A photoelectric sensor looks up between two conveyor rollers and stops each carton. It needs a support across the conveyor.

Datum: the conveyor's centre line, on the upper face of the rails' lower flanges.

- The flanges are 8 mm thick and have 6.6 mm holes 326.5 mm each side of the datum, for M6 x 16 screws from below.
- The rails' webs are 695 mm apart, inner face to inner face.
- The rollers' undersides are 18 mm above the datum. Nothing may touch them.
- The sensor has an M18 x 1 body, 24 mm long, and stands upright 250 mm from the datum toward the near rail. Its head rises 1.5 mm above its seat.
- Its height should be adjustable or fixed by its own thread, without tools above the rollers.
- Load: a careless hand, 50 N at mid-span.
- Cardboard dust, dry. 300 a year.

Space above is the limit: 18 mm up to the rollers, with the sensor's head still to fit. A flat bar 9.5 mm thick leaves 8.5 mm, of which the head takes 1.5.

That thickness also holds the threads. The sensor screws straight into the bar with nine turns of M18 x 1, and the M6 screws reach 8 mm into it, so no nuts are needed where fingers can't go. Sheet would need a nut for each.

The bar is 31.75 mm wide, leaving 7 mm beside the sensor's hole. A 50 N push at mid-span bends it by about 2 mm and stresses it to 17 MPa, so it springs back.

It is 685 mm long, 5 mm short of each web, so it needs no fitting. Aluminium 6061-T6 taps cleanly and needs no paint in a dry hall. Sawing, three holes and their threads finish it.

The part in build123d (millimetres):

```python
"""Sensor bar."""

import math
from types import SimpleNamespace as Sizes
from build123d import *

def sin(angle):
    return math.sin(math.radians(angle))


def tan(angle):
    return math.tan(math.radians(angle))


CONVEYOR_Y = 397
CONVEYOR_TOP = 1017
I_RAIL = 85
I_WALL = 8
I_WEB = 10
LEG_D = 88.9
LEG_Y = CONVEYOR_Y - LEG_D / 2
RAIL_SCREW_Y = 26
ROLLER_PITCH = 108
SKEW, FIRST_ROLLER_X, WEB_Y = 10, -752, LEG_Y - I_WEB / 2  # the rollers lie askew, and steer cartons toward the near rail's flange
SENSOR_Y = -250
SENSOR_BAR = Sizes(x=round(FIRST_ROLLER_X - ROLLER_PITCH / 2 + SENSOR_Y * tan(SKEW)), z=CONVEYOR_TOP - I_RAIL + I_WALL, length=2 * WEB_Y - 10, w=31.75, t=9.525, sensor=18)
UP = (Align.CENTER, Align.CENTER, Align.MIN)
CUT = Mode.SUBTRACT


def outline(points):
    """A face through points (x, y); a third number breaks that corner: a chamfer, or if negative a radius."""
    edges, ends = [], []
    for before, here, after in zip([points[-1], *points], points, [*points[1:], points[0]]):
        corner, size = Vector(*here[:2]), here[2] if len(here) > 2 else 0
        back, on = ((Vector(*p[:2]) - corner).normalized() for p in (before, after))
        half = back.get_angle(on) / 2
        leg = size if size >= 0 else -size / tan(half)
        ends.append((corner + back * leg, corner + on * leg))
        if size > 0:
            edges.append(Edge.make_line(*ends[-1]))
        elif size < 0:
            crown = corner + (back + on).normalized() * -size * (1 / sin(half) - 1)
            edges.append(Edge.make_three_point_arc(ends[-1][0], crown, ends[-1][1]))
    edges += [Edge.make_line(a[1], b[0]) for a, b in zip(ends, [*ends[1:], ends[0]]) if (a[1] - b[0]).length > 1e-6]
    return Face(Wire(edges))


def revolved(points):
    """The solid that a half section (r, z) sweeps about z."""
    return Solid.revolve(Plane.XZ * outline(points), 360, Axis.Z)


def turned(points, mode=Mode.ADD):
    add(revolved(points), mode=mode)


def sleeve(inside, outside, z0, z1, mode=Mode.ADD, edge=0):
    turned([(inside / 2, z0, edge), (outside / 2, z0, edge), (outside / 2, z1, edge), (inside / 2, z1, edge)], mode)


def drilled(d, depth):
    sleeve(0, d, -depth, 0, CUT)


s = SENSOR_BAR
with BuildPart() as bar:
    Box(s.w, s.length, s.t, align=UP)
    with Locations((0, SENSOR_Y, s.t)):
        drilled(s.sensor, s.t)
    with Locations((0, RAIL_SCREW_Y - LEG_Y, s.t), (0, LEG_Y - RAIL_SCREW_Y, s.t)):
        drilled(6, s.t)

result = bar.part
```
